Please design the hub that joins a drive wheel's tyre to its reducer, 40 a year. Measure along the axle from the tyre's middle.

The tyre is a bought press-on type: a steel band with a 160 mm bore, 75 wide, centred on zero. The reducer's body, 100 in diameter, reaches in from the minus side. Its output face lies at +20, with a 40 mm spigot 5 long and six M8 threads on a 63 circle. On the other side a stub axle seats at +30, with a 40 mm spigot 4 long, held by the same six screws. The fork's inner faces are at -48 and +48.

The wheel carries up to 4.3 kN and 200 N m. It works indoors on a dry floor, and the tyre must run true to the reducer.

The hub is a cup with an off-centre web, because the reducer fills most of the wheel. I turn it from C45 and blacken it. Rim and centre bore are cut in one chucking, so that the tyre runs true.

The rim is 160.09 across, which gives the tyre's band 0.09 of grip. A shoulder 168 across and 4 wide stops the band on the plus side; it ends at +41.5 and leaves 6.5 to the fork. The pocket is 136 across, so the reducer has 18 all round and the rim keeps a 12 mm wall.

The web fills the space from +20 to +30. Its 40 mm bore takes both spigots, 5 + 4 = 9 of its 10 mm. Six 9 mm holes pass the screws. At 200 N m each screw's joint must hold 200 / 0.0315 / 6 = 1.06 kN, which clamping friction carries.

CAD program (CadQuery, mm):

```python
"""Wheel hub."""

import cadquery as cq

WHEEL_W = 75
RIM_D = 160
RIM_SHOULDER = (168, 4)
WEB_FROM, WEB_TO, HUB_PILOT, HUB_PCD = 20, 30, 40, 63  # the web's two faces, the bore for both spigots, the screws' circle
CLEAR = {3: 3.4, 4: 4.5, 5: 5.5, 6: 6.6, 8: 9, 10: 11, 12: 13.5}


def stepped(z, *steps, edge=0.5, bore=False):
    """(radius, z) along a stepped shaft or bore that starts at z; steps are (diameter, length); every outer corner has a lead-in."""
    points, sign = [], -1 if bore else 1
    for k, (d, length) in enumerate(steps):
        free = [not 0 <= n < len(steps) or sign * (d - steps[n][0]) > 2 * edge for n in (k - 1, k + 1)]
        points += [(d / 2 - sign * edge, z), (d / 2, z + edge)] if free[0] else [(d / 2, z)]
        z += length
        points += [(d / 2, z - edge), (d / 2 - sign * edge, z)] if free[1] else [(d / 2, z)]
    return points


HUB_OUTSIDE = stepped(-WHEEL_W / 2, (RIM_D + 0.09, WHEEL_W), RIM_SHOULDER, edge=1)
HUB_BORE = stepped(-WHEEL_W / 2, (RIM_D - 24, WHEEL_W / 2 + WEB_FROM), (HUB_PILOT, WEB_TO - WEB_FROM), (RIM_D - 24, WHEEL_W / 2 + RIM_SHOULDER[1] - WEB_TO), bore=True)

hub = (
    cq.Workplane("XZ")
    .polyline(HUB_OUTSIDE + HUB_BORE[::-1])
    .close()
    .revolve(360, (0, 0), (0, 1))
    .copyWorkplane(cq.Workplane("XY", origin=(0, 0, WEB_TO)))
    .polarArray(HUB_PCD / 2, 0, 360, 6)
    .hole(CLEAR[8])
)

result = hub
```
